- Closes one end of a hollow steel beam in a laser cutter's bed, and gives a dust bellows its fixed end.
- Beam: rectangular tube 150 wide and 300 high, wall 8, outer corners R16. Datum: its underside and its middle.
- Bellows: its end frame is 170 wide, centred on the beam, with its top edge 399.5 above the datum. The border along the top is 27 wide and is held by hook-and-loop tape.
- The bellows pulls with a few newtons only.
- The part is joined to the beam for good. The whole bed is then heated for stress relief, and no other hole in the tube is open at that time.
- Metal dust and sparks outside.
- 1600 a year.

One flat plate can do both jobs, so I laser cut it from 6 mm S235 and weld it on. No fold or bracket is needed for the bellows: the plate simply runs on above the tube to 399.5 mm, level with the top of the bellows frame. That leaves 99.5 mm standing free, enough for the whole 27 mm border.

The plate is 158 mm wide. It stands 4 mm past the tube on each side, which makes a ledge for a fillet weld. It is a little narrower than the 170 mm frame but still backs most of its side borders.

Welded tight, the tube would trap air that expands in the furnace. A 9 mm hole, 30 mm above the lower edge, lets it breathe. Left open, it would let metal dust and sparks into the beam, so once the bed has cooled, a tapered steel plug, 8.5 to 9.5 mm thick over a length of 12 mm, is driven into it from outside, thin end first. It jams about halfway and leaves some 6 mm standing out. A straight 9 mm plug could drop through a laser-cut hole. The corners are rounded to 6 mm.

CAD program (build123d, mm):

```python
"""Beam end cap. Closes a side beam, and stands above it for the bellows."""

from build123d import *

PAD_TOP = 715
PAD_T = 19.5
BED_TOP = PAD_TOP - PAD_T
SIDE_W = 150
SIDE_H = 300
CAP_T = 6
BED_LOW = BED_TOP - SIDE_H
VENT_D = 9  # tubes that are welded shut breathe by it while the bed is welded and stress relieved
Y_BELLOWS = (170, 730, 795)
CUT = Mode.SUBTRACT


def facing(y):
    """Sketches in x and z; extrudes to the front."""
    return Plane.XZ.offset(-y)


def both(half, middle=0):
    return middle - half, middle + half


def rect(u0, u1, v0, v1, r=0, mode=Mode.ADD):
    with Locations(((u0 + u1) / 2, (v0 + v1) / 2)):
        if r:
            RectangleRounded(abs(u1 - u0), abs(v1 - v0), r, mode=mode)
        else:
            Rectangle(abs(u1 - u0), abs(v1 - v0), mode=mode)


with BuildPart() as cap:
    with BuildSketch(facing(CAP_T / 2)):
        rect(*both(SIDE_W / 2 + 4), 0, Y_BELLOWS[2] - BED_LOW, 6)
        with Locations((0, 30)):
            Circle(VENT_D / 2, mode=CUT)  # a tapered steel plug closes it once the bed has cooled
    extrude(amount=CAP_T)

result = cap.part
```
